Under the start button of a floor robot, one small part has to pass the finger's push down to a switch and the lamp's light up to the cap.
- Datum: top of the circuit board, on the button's axis.
- The switch plunger is 3.5 mm across, its top at 3.5 mm. It needs 2.5 N over 0.3 mm, and 0.3 mm of play before that.
- A lamp stands on the board beside the switch.
- A foam ring, 12 mm inside and 21 mm outside, 4.5 mm high when free, stands round switch and lamp. It must lift the button back up.
- The cap has a downward socket of 5 mm bore, from 6.6 mm up to its floor at 9.3 mm.
- The hole through the housing is 24 mm across.
- A hard press may reach 30 N.
- 150,000 a year.

Clear polycarbonate carries both light and load, and the shape is round with a flat underside, so a simple injection mould makes it.

A disc 21 mm across and 1.5 mm thick covers the whole foam ring. Its underside sits at 3.8 mm, which leaves the 0.3 mm of play above the plunger and squeezes the ring by 0.7 mm, so the button is always pushed up.

A post of 4.84 mm enters the cap's socket with 0.16 mm of play for glue, and rises 4 mm to the socket's floor. The push therefore goes through the post and not the glue. The post is hollow, with a wall of 1.2 to 1.3 mm, close to the disc's thickness, so it does not sink as it cools. At 30 N its section of about 14 mm² carries 2 MPa.

The part in CadQuery (millimetres):

```python
"""Light guide. The top of the circuit board lies at z = 66.4 (KEY_TOP_Z), and the button's axis is the z axis."""

import cadquery as cq

BUTTON_Z = 77.1
BUTTON_PLAY = 0.3
RING_R = (6, 10.5)
KEY_BOARD_Z = 65.2
KEY_BOARD_T = 1.2
KEY_TOP_Z = KEY_BOARD_Z + KEY_BOARD_T

PLUNGER_Z = KEY_TOP_Z + 3.5
GUIDE_Z = PLUNGER_Z + BUTTON_PLAY


def make_light_guide():
    """Carries the finger's push to the switch and the lamp's light to the cap."""
    top, face = BUTTON_Z - 1.4, GUIDE_Z + 1.5
    return (
        cq.Workplane("XZ")
        .moveTo(0, GUIDE_Z)
        .lineTo(RING_R[1], GUIDE_Z)
        .lineTo(RING_R[1], face)
        .lineTo(2.42 + 0.5, face)
        .tangentArcPoint((2.42, face + 0.5), relative=False)
        .lineTo(2.42, top)
        .lineTo(1.2, top)
        .lineTo(1.1, face)
        .lineTo(0, face)
        .close()
        .revolve(360, (0, 0, 0), (0, 1, 0))
    )


result = make_light_guide()
```
